Positions: distance behind the middle axle, then height above the deck; mm.
- Outer wall of the right bracket of a camera lift. It carries the outer ends of two link pivots and a thumb screw that locks the lift.
- Pivot sleeves, 8 across, at (37, 13) and (198, 36).
- Lock screw, M10 × 1, at (220.5, 35.2). It must come free in a few turns.
- A 12 wide bar, 15 high, stands on the deck from 50 to 182.5. The cheek joins its outer side; a matching inner cheek joins the other.
- Bracket screws go down through the bar at 65.5 and 159.5.
- With the links level: 620 N on the lock, 690 N on the rear pivot, both shared with the inner cheek.
- Wheels leave 27 outside the cheek.
- Wet, gritty, hosed down. 120 a year, one per robot.

This is a flat plate with accurate holes, welded to a bar and left wet, so it is 4 mm stainless 304, laser-cut and passivated. Welding moves thin plate, so the pivot holes are reamed and the lock hole is drilled and threaded only when the bracket is complete.

- **Thickness:** 4 mm gives the M10 × 1 thread four turns. Half of 690 N on an 8 × 4 mm pivot hole is 11 MPa.
- **Outline:** its straight lower edge runs at deck level from 17 to 270, and its top rises from 34.5 in front to 51.5 over the rear pivot. That leaves 11 of metal above the lock hole.
- **Lock hole:** 22.5 from the rear pivot, with 13.5 between the edges of the two holes.
- **Windows:** two of 25 × 17, beside the bracket screws.
- **Tail:** two spare 8 mm holes.

Outline, windows and tail holes come from one laser program, which leaves the lock hole out and the pivot holes under size for the reamer, and nothing is folded.

CAD program (OpenSCAD, mm):

```openscad
// Lock cheek. x runs to the rear from the middle axle, y up from the axle line, which lies 37.5 below the deck; the face at z = 0 looks outward.
// The pivot holes are drawn as reamed and the lock hole at its thread's outer diameter (drill 9), not as the laser leaves them.

$fn = 96;

DECK = 37.5;
LINK_W = 20;
LEAN = 9.4;
FRONT_PIVOT = [37, 50.5];
REAR_PIVOT = [198, 73.5];
CHEEK_T = 4;
CHEEK_FROM = 17;
CHEEK_LOW = 72;
CHEEK_HIGH = 89;
CHEEK_KNEE = 176;
CHEEK_TAIL = 270;
TAIL_KNEE = 244;
TAIL_EYES = [[210, 46], [247, 72]];
WINDOW = [25, 17];
WINDOW_R = 4;
WINDOW_Z = 58;
BRACKET_SCREWS = [65.5, 159.5];
BAR_H = 15;
SLEEVE_OD = 8;
EYE_D = 8;
BUFFER = [10, 15];
BUFFER_Y = 85;
TO_BUFFER = [REAR_PIVOT[0] - BUFFER_Y - BUFFER[0] / 2, DECK + BAR_H + BUFFER[1] - REAR_PIVOT[1]];
FOLD = LEAN + atan2(TO_BUFFER[0], TO_BUFFER[1]) - asin(LINK_W / 2 / norm(TO_BUFFER));
LOCK_R = 22.5;
LOCK_D = 10;
LOCK_SPOT = REAR_PIVOT + LOCK_R * [sin(FOLD - LEAN), -cos(FOLD - LEAN)];

function xy(c) = [c[0], c[1]];
function unit(v) = v / norm(v);

// The arc of radius r that rounds corner p between its neighbours a and b.
function corner_arc(a, p, b, r) =
    let (
        u = unit(a - p),
        v = unit(b - p),
        half = acos(u * v) / 2,
        centre = p + unit(u + v) * r / sin(half),
        start = atan2(u[0], -u[1]),
        sweep = 180 - 2 * half,
        steps = max(2, ceil($fn * sweep / 360))
    )
    [for (i = [0 : steps])
        let (t = start + sweep * i / steps)
        centre + r * [cos(t), sin(t)]];

// A convex face through corners [u, v] or [u, v, radius], counterclockwise.
module outline(corners) {
    n = len(corners);
    polygon([
        for (i = [0 : n - 1])
            let (c = corners[i])
            each len(c) == 2
                ? [c]
                : corner_arc(xy(corners[(i + n - 1) % n]), xy(c), xy(corners[(i + 1) % n]), c[2])
    ]);
}

// Round holes of diameter d at the spots.
module holes(d, spots) {
    for (spot = spots)
        translate(spot) circle(d = d);
}

module window() {
    offset(r = WINDOW_R)
        square([WINDOW[0] - 2 * WINDOW_R, WINDOW[1] - 2 * WINDOW_R], center = true);
}

module cheek_face() {
    difference() {
        outline([
            [CHEEK_FROM, DECK],
            [CHEEK_TAIL, DECK, 4],
            [CHEEK_TAIL, WINDOW_Z, 25],
            [TAIL_KNEE, CHEEK_HIGH, 20],
            [CHEEK_KNEE, CHEEK_HIGH, 30],
            [CHEEK_FROM, CHEEK_LOW, 11]
        ]);
        for (y = BRACKET_SCREWS)
            translate([y, WINDOW_Z]) window();
        holes(SLEEVE_OD, [FRONT_PIVOT, REAR_PIVOT]);
        holes(EYE_D, TAIL_EYES);
        holes(LOCK_D, [LOCK_SPOT]);
    }
}

linear_extrude(height = CHEEK_T) cheek_face();
```
